On a sampler's arm, this piece joins the sliding carriage to the upright column that drives the needle. Coordinates: x from the arm's middle, y from the deck's front, z from the bench.

- Carriage top: z = 256, x ±16, y 318-364. M3 threads at x ±12, y 321.5 and 350.5; 3 mm dowels at x ±12, y 336.
- The arm's top, z = 254, passes below.
- Column face: x = 26, y 305-357. M4 threads at y 316 and 332, z 280 and 304; 3 mm dowels at z 292.
- Needle force, upward at x = 57, y = 331: 60 N, or 140 N at stall.
- A cover takes M3 screws from the left at y 322 and 347, z 267, seating at x = -30.2; and from behind at x 22.5, y 355.2, z 318. Behind y = 355 its roof is at z = 305.2. It is open below and on the right: its lower edge lies at z = 262, round x -34 to 26 and y 305-384. This piece closes it below, and on the right behind the column.
- A circuit board stands on M3 posts at x -20 and 12, y 363.
- 200 a year.

The needle pushes up well outside the carriage, so the bracket is an angle loaded in bending. At stall the wall's foot sees 140 N x 34.5 mm. With 7 mm over a length of 75 mm that is 8 MPa. The base sees 140 N x 45 mm at its right-hand screws; 6 mm over the 66 mm left between the holes gives 16 MPa. Both are low, which keeps the needle's movement small.

I mill it from one block of 6061. A bent angle would leave the column's squareness to the bend, and here two faces with dowels set it. The dowel holes are a slip fit, since the pins are fixed in carriage and column.

The wall rises to z = 326 beside the column, but drops to 305 behind y = 355, under the cover's roof. A small lug on the left and the wall's rear edge hold the cover's threads. The base runs back to y = 384 to carry the circuit board and to close the cover from below; the wall's low part closes the cover's right side behind the column.

The model, in build123d:

```python
"""Head bracket."""

from collections import namedtuple
from itertools import product as every
from build123d import *

UP = (0, 0, 1)
LEFT = (-1, 0, 0)
BACK = (0, 1, 0)
HERE = Location()


def seat(point, way, across=None):
    """A place whose z points along way: out of the work, for a screw."""
    return Plane(origin=point, z_dir=way, x_dir=across).location


def seats(way, xs, ys, zs):
    """A grid of seats; each coordinate is one number or several."""
    return [seat(p, way) for p in every(*(v if isinstance(v, (tuple, list)) else [v] for v in (xs, ys, zs)))]


def around(middle, width):
    return middle - width / 2, middle + width / 2


def on(place, places):
    return [place * at for at in places]


def sunk(places, depth):
    return [at * Pos(0, 0, -depth) for at in places]


def behind(places, depth):
    """The same axes, looked at from the far side of a wall of that depth."""
    return [at * Rot(180, 0, 0) for at in sunk(places, depth)]


PITCH = {3: 0.5, 4: 0.7, 5: 0.8, 6: 1.0}  # metric coarse threads
CLEAR = {3: 3.4, 4: 4.5, 5: 5.5, 6: 6.6}  # clearance holes
SLIP = 0.02
LEAD_IN = 0.4
Rail = namedtuple("Rail", "w h pitch sink top gap wide long along across deep")
MGN12 = Rail(12, 8, 25, 4.5, 13, 3, 27, 34.7, 15, 20, 3.5)
BOARD_T = 1.6
SPINE_FLOOR = 231
Y_BLOCK_Y = 336
RIDER_Z = (233, SPINE_FLOOR + MGN12.top, 256)
HEAD_X, HEAD_Y, HEAD_Z = (-34, -24, 26, 48), (305, 357, 384), (262, 307, 442, 464)  # foot box, tower, column; rear box; steps
HEAD_WALL, HEAD_GAP = 1.8, 0.2
HEAD_IN = (HEAD_X[0] + 2, HEAD_X[1] + 2, HEAD_Y[0] + 2, HEAD_Y[1] - 2, HEAD_Y[2] - 2)  # the room inside the covers
BRACKET_T, BRACKET_TOP, LUG_T, LUG_Y, LUG_TOP = 7, 326, 7, (314, 355), 272
HEAD_PAD = 2  # the cover's left screws are sunk, so that the head stays inside the sampler's left edge
BRACKET_SCREWS = seats(UP, (-12, 12), around(Y_BLOCK_Y, 29), HEAD_Z[0])
BRACKET_DOWELS = seats(UP, (-12, 12), Y_BLOCK_Y, HEAD_Z[0])
COLUMN_SCREWS = seats(LEFT, HEAD_X[2] - BRACKET_T, (316, 332), (280, 304))
COLUMN_DOWELS = seats(LEFT, HEAD_X[2] - BRACKET_T, (316, 332), 292)
HEAD_COVER_SCREWS = seats(LEFT, HEAD_X[0] + HEAD_PAD, (322, 347), 267) + seats(BACK, HEAD_X[2] - BRACKET_T / 2, HEAD_Y[1], 318)
HEAD_SPACER = 6
HEAD_BOARD = Pos(-4, 370, HEAD_Z[0] + HEAD_SPACER)
HEAD_BOARD_SCREWS = seats(UP, around(0, 32), -7, BOARD_T)
ON_FLOOR, HANGING = (Align.CENTER, Align.CENTER, Align.MIN), (Align.CENTER, Align.CENTER, Align.MAX)


def block(xs, ys, zs, mode=Mode.ADD):
    with Locations((xs[0], ys[0], zs[0])):
        Box(xs[-1] - xs[0], ys[-1] - ys[0], zs[-1] - zs[0], align=Align.MIN, mode=mode)


def rod(d, zs, places=(HERE,), mode=Mode.ADD):
    with Locations(*sunk(places, -zs[0])):
        Cylinder(d / 2, zs[1] - zs[0], align=ON_FLOOR, mode=mode)


def drill(places, d, depth, start=0):
    """Holes down from each seat, beginning start below it."""
    rod(d, (-start - depth, -start), places, Mode.SUBTRACT)


def countersink(places, d, top, start=0):
    with Locations(*sunk(places, start)):
        Cone(d / 2, top / 2, (top - d) / 2, align=HANGING, mode=Mode.SUBTRACT)


def ream(places, d, depth, start=0, blind=False):
    """Reamed or bored seats, with a lead-in; a blind one is drilled a little deeper."""
    drill(places, d, depth, start)
    countersink(places, d, d + 2 * LEAD_IN, start)
    if blind:
        drill(places, round(d - 0.2, 1), 1, start + depth)


def tap(places, d, depth, start=0, blind=True):
    """Tapped holes; a blind one is drilled two and a half pitches deeper."""
    drill(places, d, depth, start)
    if blind:
        drill(places, d - PITCH[d], 2.5 * PITCH[d], start + depth)


wall, base, lug = (HEAD_X[2] - BRACKET_T, HEAD_X[2]), HEAD_Z[0] - RIDER_Z[2], HEAD_X[0] + HEAD_PAD + HEAD_WALL
with BuildPart() as bracket:
    block((HEAD_X[0], HEAD_X[2]), (HEAD_Y[0], HEAD_Y[2]), (RIDER_Z[2], HEAD_Z[0]))
    block(wall, (HEAD_IN[2], HEAD_IN[4]), (HEAD_Z[0], HEAD_Z[1] - 2))
    block(wall, (HEAD_IN[2], HEAD_IN[3] + HEAD_GAP), (HEAD_Z[0], BRACKET_TOP))
    block((lug, lug + LUG_T), LUG_Y, (HEAD_Z[0], LUG_TOP))
    drill(BRACKET_SCREWS, CLEAR[3], base)
    ream(behind(BRACKET_DOWELS, base), 3 + SLIP, base)
    drill(COLUMN_SCREWS, CLEAR[4], BRACKET_T)
    ream(behind(COLUMN_DOWELS, BRACKET_T), 3 + SLIP, BRACKET_T)
    tap(HEAD_COVER_SCREWS[:2], 3, LUG_T, HEAD_WALL, blind=False)
    tap(HEAD_COVER_SCREWS[2:], 3, 8, HEAD_WALL)
    tap(on(HEAD_BOARD, HEAD_BOARD_SCREWS), 3, base, HEAD_SPACER + BOARD_T, blind=False)

result = bracket.part
```
